Linear rails need an end stop that carries a 20 mm thick rubber buffer, bonded to its face. Datum: the axis of the rail's last hole, and the rail's base.

The rail is 20 mm wide and 17.5 high, and runs on 20 mm past the hole. The hole has a counterbore of 9.5 mm diameter, from the top down to 9 mm above the base. An M5 screw goes through it into the structure, whose thread may lie 0.7 mm off the axis. At the end of its normal travel the sliding block is 31 mm from the axis; it should meet the rubber 5 mm later. Plates pass over the rail at 30 mm height, and the screw's head there is 2.75 high. The block is 44 mm wide. Estimated worst blow: 3.5 kN along the rail. We need 96 a year, and they must not rust in a dry hall.

An M5 screw in a loose hole can't take a 3.5 kN blow, so the rail itself must. The stop is milled from bright C45 and zinc plated, with a spigot that stands in the rail's counterbore.

The spigot is 9.2 mm in diameter and 8 mm long, which leaves 0.5 mm under its tip. With the screw hole through it, the blow shears it with 3,500 / 32.3 mm² = 108 MPa, well within C45. The screw hole is 6.6 mm, so a thread 0.7 mm off centre still lines up, and the screw only holds the stop down.

The body straddles the rail with a 21 mm slot. It is 40 mm wide and reaches from 5 to 25.5 mm above the base, so the push arrives close to the spigot's height and hardly tips the stop. With its head the screw ends at 28.25 mm, under the passing plates.

The buffer's seat is at 31 − 5 − 20 = 6 mm from the axis. The body is 16 mm long.

The part in CadQuery (millimetres):

```python
"""Rail stop. Its spigot stands in the counterbore of the rail's end hole and takes the blow; the screw only holds it down."""

import cadquery as cq

LEAD_IN = 0.5  # chamfer of the spigot's tip
BUFFER_REACH = 31
BUFFER_TOP = 25.5
RAIL_HALF = [(10, 0), (10, 5), (7.5, 7.5), (7.5, 10), (10, 12.5), (10, 17.5)]
OVERTRAVEL = 5
BUFFER = 20
RAIL_TOP, SADDLE_FACE = RAIL_HALF[-1][1], BUFFER_REACH - OVERTRAVEL - BUFFER
RAIL_COUNTERBORE, SADDLE_HOLE = 9.5, 6.6  # the rail places a stop, so its screw has room in it
SADDLE_LENGTH, SADDLE_WIDTH, SADDLE_Z, SADDLE_SLOT, SADDLE_SPIGOT = 16, 40, (5, BUFFER_TOP), 21, (RAIL_COUNTERBORE - 0.3, 8)


def saddle(x, top):
    """A block that straddles a rail along X; its slot ends at top."""
    length, middle = x[1] - x[0], (x[0] + x[1]) / 2
    bottom, height = SADDLE_Z[0], SADDLE_Z[1] - SADDLE_Z[0]
    slot = cq.Workplane("XY").center(middle, 0).rect(length, SADDLE_SLOT).extrude(top)
    return (
        cq.Workplane("XY", origin=(middle, 0, bottom))
        .rect(length, SADDLE_WIDTH)
        .extrude(height)
        .cut(slot)
    )


spigot = (
    cq.Workplane("XY", origin=(0, 0, RAIL_TOP - SADDLE_SPIGOT[1]))
    .circle(SADDLE_SPIGOT[0] / 2)
    .extrude(SADDLE_SPIGOT[1])
    .faces("<Z")
    .chamfer(LEAD_IN)
)
screw_hole = cq.Workplane("XY").circle(SADDLE_HOLE / 2).extrude(BUFFER_TOP)

result = (
    saddle((SADDLE_FACE - SADDLE_LENGTH, SADDLE_FACE), RAIL_TOP)
    .union(spigot)
    .cut(screw_hole)
)
```
